An operator slips a card lid over this part, which locates it and backs it while a die prints on top. The lid measures 109 × 106 × 40 mm outside, in 1 mm card with 1 mm inside corners, and the print must not wander by more than a few tenths. Two columns support the part, with contact faces 20 mm wide and 40 mm long. From the lid's centre, their M5 threads lie at x = ±30 and y = −18 and +2 mm. The die's 54 × 16 mm face presses on the centre with 295 N. When raised it hangs 22 mm above the columns, and it travels 20 mm. Lid sizes change, so expect variants; this one is needed 100 times a year.

The lid is 107 × 104 mm inside. A plate of 106.6 × 103.6 mm leaves 0.4 mm of play, or ±0.2 mm of wander, and still accepts card 1.2 mm thick. The corners have a 3 mm radius, which clears the lid's tighter inside corners. A 1.5 mm chamfer round the top guides the lid on.

It is milled from 6061 plate, so a variant for another lid needs only new outline dimensions and no tooling.

The thickness is 9 mm. With the card on top, the die then has 12 mm to go and 8 mm in reserve. Between the columns' centres, 60 mm apart, the load bends the plate by 295 × 60 / 4 = 4,425 N·mm. Over only the 40 mm that the columns support, that is 8 MPa.

Four countersinks of 11.4 mm sink the M5 heads under the face, so the card lies flat.

CAD program (CadQuery, mm):

```python
"""Nest."""

import cadquery as cq

SIDES = (-1, 1)
CLEAR = {2.5: 2.9, 3: 3.4, 4: 4.5, 5: 5.5}
SINK = {3: 6.9, 5: 11.4}  # countersinks for ISO 10642
PLATE_R = 3
CELL = 20
GUSSET = 20
RAIL_X = 30
POST_Y = 200
BEAM_FRONT = POST_Y
BODY_D = 32
STAMP_Y = BEAM_FRONT - BODY_D / 2
SHUTTLE_STROKE, SHUTTLE_OUT = 125, 89
TABLE_FRONT = 100
NEST_Y = STAMP_Y - (SHUTTLE_STROKE - SHUTTLE_OUT)
PAD_Y = NEST_Y + SHUTTLE_STROKE
RISER_YS = (TABLE_FRONT + GUSSET + CELL, PAD_Y)
RISER_CORES = [[(s * RAIL_X, y + t * CELL / 2) for s in SIDES for t in SIDES] for y in RISER_YS]
BOX_W = 109
BOX_D = 106
BOX_WALL = 1
NEST_T, NEST_PLAY, NEST_LEAD = 9, 0.4, 1.5  # a change part, cut for one lid; this one takes card up to 1.2 thick
NEST_W, NEST_D = (side - 2 * BOX_WALL - NEST_PLAY for side in (BOX_W, BOX_D))

nest = (
    cq.Workplane("XY")
    .rect(NEST_W, NEST_D)
    .extrude(NEST_T)
    .edges("|Z")
    .fillet(PLATE_R)
    .faces(">Z")
    .edges()
    .chamfer(NEST_LEAD)
    .faces(">Z")
    .workplane(origin=(0, 0, NEST_T))
    .pushPoints([(x, y - NEST_Y) for x, y in RISER_CORES[0]])
    .cskHole(CLEAR[5], SINK[5], 90)
)

result = nest
```
